- End piece of an actuator's push tube, in which the joint's eye swivels 45° each way.
- Datum: the face toward the eye; depths run toward the tube.
- Eye: 20 mm journal in two flanged bushes (sleeve 23 mm, 10 mm long; flange 30 × 1.5 mm). The inner flange's outer face must lie at 23.75 mm.
- Behind it: a washer 28 mm across and a screw head, ending at 33.3 mm, fitted from the tube's side.
- Push tube: 35 mm, ending in a male M32 × 1.5 thread; the end is 18 mm beyond its shoulder. The shoulder meets this part at 58.5 mm and is tightened to 60 N·m.
- A bellows' cuff, 12 mm long, grips the outside and must not slip off toward the eye.
- Load: 4 kN, push and pull.
- Indoors; 120 a year.

Push and pull take different paths. Pushing loads the outer bush's flange. Pulling loads the inner one through the washer, over a ring from 25 to 27 mm across: 4,000 / 82 = 49 MPa. Both flanges bear on one land, 22.25 mm long with a 23 mm bore, which holds the two 10 mm sleeves with a gap between.

Behind the land the bore opens to 30.5 mm, so the 28 mm washer goes in through the thread. The tube's end stops at 40.5 mm, 7 mm short of the screw head.

C45 suits a cap that is tightened to 60 N·m with little wall. The outside is 42 mm, and two flats 38 mm apart at the tube's end take a spanner, leaving 3 mm over the thread. A 46 mm rim at the eye's end keeps the cuff on. Land and thread are turned in one chucking, so eye and tube line up. Zinc plating protects it.

The part in CadQuery (millimetres):

```python
"""Rod cap."""

import cadquery as cq

END_FLOAT = 0.05
STUD_SHIM_T = 0.5
BUSH_OD = 23
BUSH_FLANGE = 1.5
EYE_JOURNAL = 24.8
ROD_THREAD = 32
ROD_PITCH = 1.5
ROD_END = 18
ROD_CAP_D = 42
ROD_CAP_L = 58.5
ROD_CAP_RIM = 46
ROD_CAP_LAND = EYE_JOURNAL + STUD_SHIM_T - 2 * BUSH_FLANGE - END_FLOAT
ROD_CAP_FLATS = 38
FLATS_L = 14


def turned(profile):
    """Revolves the (radius, height) points about z."""
    return cq.Workplane("XZ").polyline(profile).close().revolve(360, (0, 0), (0, 1))


def spanner_flats(across, z0):
    return (
        cq.Workplane("XY", origin=(0, 0, z0))
        .pushPoints([(across, 0), (-across, 0)])
        .rect(across, 2 * across)
        .extrude(FLATS_L)
    )


ROD_CAP_OUTSIDE = [
    (ROD_CAP_D / 2 - 1, -ROD_CAP_L),
    (ROD_CAP_D / 2, 1 - ROD_CAP_L),
    (ROD_CAP_D / 2, -4),
    (ROD_CAP_RIM / 2, -4),
    (ROD_CAP_RIM / 2, -1),
    (ROD_CAP_RIM / 2 - 1, 0),
]
ROD_CAP_INSIDE = [
    (BUSH_OD / 2 + 1, 0),
    (BUSH_OD / 2, -1),
    (BUSH_OD / 2, 1 - ROD_CAP_LAND),
    (BUSH_OD / 2 + 1, -ROD_CAP_LAND),
    ((ROD_THREAD - ROD_PITCH) / 2, -ROD_CAP_LAND),
    ((ROD_THREAD - ROD_PITCH) / 2, ROD_END + 3 - ROD_CAP_L),
    (ROD_THREAD / 2, ROD_END + 3 - ROD_CAP_L),
    (ROD_THREAD / 2, -ROD_CAP_L),
]

cap = turned(ROD_CAP_OUTSIDE + ROD_CAP_INSIDE)
cap = cap.cut(spanner_flats(ROD_CAP_FLATS, -ROD_CAP_L))

result = cap
```
